Any of three poles, a test button or an accessory must be able to trip a 400 V breaker by turning this insulating bar about 6°. From the middle of its axis (x across, y toward supply, z outward), the latch presses down with 24 N on a steel catch, 6 mm wide and 1 mm thick, 6 mm below the axis. At x 0 and ±25, bimetal screws push toward supply at z 9, with tips at y -3.65 and 0.8 mm of gap wanted, as do magnet armatures with forks 8 mm wide inside; the button comes down at x 7.1, y 10.2, and accessories at x ±25, y 10.7. The bar is laid from the front into open seats in two walls 24 mm apart, a spring of 2.4 mm inside diameter returns it at z 4.3, with 1.3 N as the catch lets go and 2.6 N once tripped, and the air around is warm; 200,000 bars a year.

Since the bar links three live poles, it must insulate, yet an outer pole has to turn the catch in the middle without winding the bar up. Glass-filled, flame-retardant PBT does both. At 9 mm a paddle needs about (24 × 0.2 × (6 + 2) + 1.3 × 4.3) / 9 = 4.9 N, with friction of 0.2 at the catch and in the seats, and the spring pushing back. Over 25 mm that twists the 4 mm shaft by about 0.8° cold, and by about 1.5° warm, when PBT has lost half its stiffness, which costs an outer screw some 0.2 mm of travel; a 3 mm shaft would twist three times as much.

The latch's 24 N never rests while the breaker is set, so the middle 20 mm is thickened to 5 mm in height against creep. The bar is injection moulded round the steel catch and parted through its axis.

Paddles are 11 mm wide, so each armature fork strikes 1.5 mm of them on both sides of its gap. They are thickened at the top to leave the screws 0.8 mm.

Three tabs reach toward the button and accessories. Two lugs keep the bar central between the walls, and a nib holds the spring.

The part in FreeCAD (millimetres):

```python
"""Trip bar."""

import math

import FreeCAD as App
import Part
from FreeCAD import Vector

PITCH = 25
POLES, SIDES = (-PITCH, 0, PITCH), (-1, 1)
DRAFT = 0.6
STEM_X = 7.1
STEM_Y = -22.8
TRIP = Vector(-33, 38, 0)
NIB_Z = 42.3
CATCH_R, CATCH_BITE, CATCH_T, TOE_H = 6, 0.6, 1, 2
TRIP_D = 4
PADDLE_W = 11
PADDLE_T = 2.85
TAB_Z = 2


def upright(shape):
    """Stands a shape drawn on XY up on XZ; its z then runs along -y."""
    return shape.rotated(Vector(0, 0, 0), Vector(1, 0, 0), 90)


def prism(xs, ys, end, r=0):
    """A rectangle (x, z), extruded from y = 0 to y = -end; it narrows by the draft on the way."""
    inset = abs(end) * math.tan(math.radians(DRAFT))
    (x0, x1), (y0, y1) = sorted(xs), sorted(ys)
    narrow = rect((x0 + inset, x1 - inset), (y0 + inset, y1 - inset), r - inset if r else 0, end)
    return upright(Part.makeLoft([rect(xs, ys, r), narrow], True, True))


def rect(xs, ys, r=0, z=0):
    """The wire of a rectangle at height z, its corners rounded by r."""
    (x0, x1), (y0, y1) = sorted(xs), sorted(ys)
    if not r:
        return Part.makePolygon([Vector(x, y, z) for x, y in ((x0, y0), (x1, y0), (x1, y1), (x0, y1), (x0, y0))])
    centres = (x1 - r, y0 + r, 270), (x1 - r, y1 - r, 0), (x0 + r, y1 - r, 90), (x0 + r, y0 + r, 180)
    arcs = [Part.makeCircle(r, Vector(x, y, z), Vector(0, 0, 1), a, a + 90) for x, y, a in centres]
    edges = []
    for arc, following in zip(arcs, arcs[1:] + arcs[:1]):
        start = arc.valueAt(arc.LastParameter)
        end = following.valueAt(following.FirstParameter)
        edges += [arc, Part.makeLine(start, end)]
    return Part.Wire(edges)


def about(centre, width):
    return centre - width / 2, centre + width / 2


def make_catch():  # the latch's toe rests on the sill of its window; the round hole keys it into the trip bar
    blank = Part.Face(rect(about(0, 6), (-CATCH_R - 2.6, 2.1), 0.8))
    window = Part.Face(rect(about(0, 3.2), (-CATCH_R, TOE_H + 0.9 - CATCH_R), 0.4))
    hole = Part.Face(Part.Wire(Part.makeCircle(0.75)))
    catch = blank.cut(window).cut(hole).Faces[0].extrude(Vector(0, 0, CATCH_T))
    return upright(catch.translated(Vector(0, 0, -CATCH_BITE / 2)))


length = 2 * PITCH + PADDLE_W + 1
bar = Part.makeCylinder(TRIP_D / 2, length, Vector(-length / 2, 0, 0), Vector(1, 0, 0))
features = []
for side in SIDES:  # stiffened where it carries the catch
    features.append(prism(about(0, 20), about(0, TRIP_D + 1), side * 1.7, 0.8))
for x in POLES:  # paddles for bimetal and armature
    for low, thick in (-1, TRIP_D / 2 - 0.1), (7.5, PADDLE_T):
        features.append(prism(about(x, PADDLE_W), (low, 9.8), thick, 0.8))
nib_top = 1 - 1.4 * math.tan(math.radians(DRAFT))
features.append(Part.makeCone(1, nib_top, 1.4, Vector(0, 0, NIB_Z - TRIP.y), Vector(0, 1, 0)))
for x in -PITCH, STEM_X + 0.5, PITCH:  # tabs for the button, and for releases in the accessory pockets
    features.append(prism(about(x, 3), (-1, TAB_Z + 0.1), TRIP.x - STEM_Y - 1.5))
for side in SIDES:  # lugs locate it between the pole walls
    features.append(prism((side * 10, side * 11.7), (-4.5, 0), -1.5))
bar = bar.multiFuse(features).removeSplitter()
bar = bar.cut(make_catch()).removeSplitter()

result = bar
Part.show(result)
```
